Sixteen plastic forks, each holding a 2 kg tool, are carried round by this disc. Datum: its axis.

The forks are screwed on from below, 22.5 degrees apart. Along each fork's centreline the M5 screws are at 153 and 163 mm from the axis, 20 mm to either side. They pass through 7 mm steel sleeves that stand 2.1 mm out of the fork and should place it. The tools hang at 225 mm, and pushing one in loads a fork with up to 120 N.

In the middle a hub lies on top: 98 mm in diameter, 59.9 mm spigot 6 mm long, six M8 screws through on a 78 mm circle. A steel M6 screw at 66 mm radius serves as target for a home sensor.

The router's spindle nose comes as near as 175 mm to the axis, at the disc's height. The disc is started and stopped all day, so save weight. We make 300 a year.

The nose limits the radius to 175 mm. I take 170 mm, which leaves 5 mm of air and about 2 mm of metal outside the outermost sleeve seats, 1.5 mm at the chamfered edge.

Thickness comes from the fork screws. Each hole has a seat from below, 7.05 mm wide and 2.1 mm deep, where the sleeve stands as a dowel. Above it, 15 mm plate leaves 12.9 mm for the M5 thread, over twice its diameter, which 6061 needs.

Six windows between 77 and 134 mm radius take out about 0.85 kg. The spokes between them are 43 mm wide or more, and the rim stays 36 mm wide for the forks. Window corners have a 13 mm radius, so a large cutter can run round them.

The 60 mm bore and all fork holes are milled in one set-up, because their error shows up at the tool. There are two M6 holes for the home target, five stations apart. Anodised.

The model, in FreeCAD:

```python
"""Disc."""

import FreeCAD as App
import Part
from FreeCAD import Vector

CLEAR = {3: 3.4, 4: 4.5, 5: 5.5, 6: 6.6, 8: 9}
STATIONS, TOOL_R, FIRST_STATION = 16, 225, -83.5
FORK_T = 15
FORK_ROWS, FORK_HOLE_Y = (-72, -62), 20
FORK_HOLES = [(x, side * FORK_HOLE_Y) for x in FORK_ROWS for side in (-1, 1)]
HEAD_SINK = 3
SLEEVE_L = 14
SLEEVE_SEAT_D = 7.05
BOSS_NIP = 0.1
SLEEVE_SEAT = HEAD_SINK + BOSS_NIP + SLEEVE_L - FORK_T
EDGE = 0.8
DISC_D, DISC_T, DISC_BORE = 340, 15, 60
WINDOWS, FIRST_WINDOW, WINDOW_IN, WINDOW_OUT = 6, -106.5, 77, 134
WINDOW_IN_W, WINDOW_SPAN, WINDOW_R = 39, 39, 13
TARGET_R, TARGET_ANGLES = 66, (-17, 95.5)  # two places for the home target, five stations apart
HUB_PCD = 78
HUB_SCREWS = 6
Z = Vector(0, 0, 1)


def turned(x, y, angle):
    """The point (x, y), turned about the disc's axis."""
    return App.Rotation(Z, angle).multVec(Vector(x, y, 0))


FORK_SCREWS = [turned(TOOL_R + x, y, FIRST_STATION + k * 360 / STATIONS)
               for k in range(STATIONS) for x, y in FORK_HOLES]
TARGET_HOLES = [turned(TARGET_R, 0, angle) for angle in TARGET_ANGLES]
HUB_HOLES = [turned(HUB_PCD / 2, 0, k * 360 / HUB_SCREWS) for k in range(HUB_SCREWS)]


def rims(part):
    """The edges of the lowest and the highest face."""
    return [e for e in part.Edges if abs(e.CenterOfMass.z + DISC_T / 2) > DISC_T / 2 - 0.01]


def window():
    corner = turned(WINDOW_OUT, 0, WINDOW_SPAN / 2)
    start = Vector(corner.x, -corner.y, 0)
    rim = Part.Arc(start, Vector(WINDOW_OUT, 0, 0), corner).toShape()
    sides = Part.makePolygon([
        corner,
        Vector(WINDOW_IN, WINDOW_IN_W / 2, 0),
        Vector(WINDOW_IN, -WINDOW_IN_W / 2, 0),
        start,
    ])
    body = Part.Face(Part.Wire([rim] + sides.Edges)).extrude(Vector(0, 0, -DISC_T))
    corners = [e for e in body.Edges if abs(e.CenterOfMass.z + DISC_T / 2) < 0.01]
    return body.makeFillet(WINDOW_R, corners)


def holes(points, diameter):
    """Cylinders through the whole disc."""
    return [Part.makeCylinder(diameter / 2, DISC_T + 2, p - Z * (DISC_T + 1)) for p in points]


disc = Part.makeCylinder(DISC_D / 2, DISC_T, Vector(0, 0, -DISC_T))
disc = disc.cut(Part.makeCylinder(DISC_BORE / 2, DISC_T + 2, Vector(0, 0, -DISC_T - 1)))
opening = window()
disc = disc.cut([opening.rotated(Vector(0, 0, 0), Z, FIRST_WINDOW + k * 360 / WINDOWS)
                 for k in range(WINDOWS)])
disc = disc.makeChamfer(EDGE, rims(disc))

disc = disc.cut(
    holes(FORK_SCREWS, 5)  # tapped M5
    + holes(TARGET_HOLES, 6)  # tapped M6
    + holes(HUB_HOLES, CLEAR[8])
)
disc = disc.cut([Part.makeCylinder(SLEEVE_SEAT_D / 2, SLEEVE_SEAT, p - Z * DISC_T)
                 for p in FORK_SCREWS])

result = disc
Part.show(result)
```
